- The only upright of a carrying handle: it joins a turning bar below to a grip above that is open at its other end.
- Bar: 20 wide, with a seat at its end 14 long and sunk by 2. An M6 screw comes up through the middle of the seat and stands 12 out of it.
- Grip: 20 wide, 15 high and 78 long, lying level, with an M6 thread in its end. A gloved hand needs 38 between bar and grip.
- Loads: 130 N upward anywhere along the grip, when a 12.7 kg machine is carried; also 10 N m about an upright axis 58 from the leg, when the handle is turned.
- Used outdoors with dirty gloves. 300 a year.

At worst the hand lifts at the grip's open end, 83 mm from the middle of the leg: 130 N x 83 mm = 10.8 N m. A leg 20 wide and 14 thick fills the seat in the bar and carries that at about 24 MPa at its weakest section. The foot screw sees about 10.8 N m over 7 mm and the 130 N itself, 1.7 kN together, so it gets 12 of M6 thread.

The height adds up from the hand: 2 in the seat, 38 of room and 15 of grip make 55. At the top the grip lies in a 2 mm rebate, whose step keeps it from turning on its single screw. That screw is countersunk into the outer face, where nothing should catch a glove. The top corners are rounded by 3, and the outer face has a shallow recess.

I mill it from 6061-T6 bar and anodise it black.

CAD program (CadQuery, mm):

```python
"""Handle leg. The grip sits in a rebate at its top; its origin is at the foot of its outer face."""

import cadquery as cq

PITCH = {3: 0.5, 4: 0.7, 5: 0.8, 6: 1.0, 8: 1.25}
CLEARANCE = {3: 3.4, 4: 4.5, 5: 5.5, 6: 6.6, 8: 9.0}
CORNER_R = 3.2
HANDLE_W = 20
LEG_T, REBATE, LEG_RECESS = 14, 2, (14, 2, (11, 35))
GRIP_H = 15
GRIP_R = 3
HAND_ROOM = 38
LEG_H = REBATE + HAND_ROOM + GRIP_H
STANDING = (True, False, False)


def tapped(workplane, m, engaged):
    """A blind thread, two pitches longer than its screw needs, in a hole two pitches deeper still."""
    thread = workplane.circle(m / 2).extrude(engaged + 2 * PITCH[m])
    drilled = workplane.circle((m - PITCH[m]) / 2).extrude(engaged + 4 * PITCH[m])
    return thread.union(drilled)


width, depth, heights = LEG_RECESS
rebate = cq.Workplane("XY", origin=(0, LEG_T - REBATE, LEG_H - GRIP_H)).box(
    HANDLE_W, REBATE, GRIP_H, centered=STANDING
)
recess = (
    cq.Workplane("XY", origin=(0, 0, heights[0]))
    .box(width, depth, heights[1] - heights[0], centered=STANDING)
    .edges("|Y")
    .fillet(CORNER_R)
)

leg = (
    cq.Workplane("XY")
    .box(HANDLE_W, LEG_T, LEG_H, centered=STANDING)
    .edges("|Y and >Z")
    .fillet(GRIP_R)
    .cut(rebate)
    .cut(recess)
)
leg = (
    leg.copyWorkplane(cq.Workplane("XZ", origin=(0, 0, LEG_H - GRIP_H / 2)))
    .cskHole(CLEARANCE[6], 2.24 * 6, 90)
    .cut(tapped(cq.Workplane("XY", origin=(0, LEG_T / 2, 0)), 6, 12))
)

result = leg
```
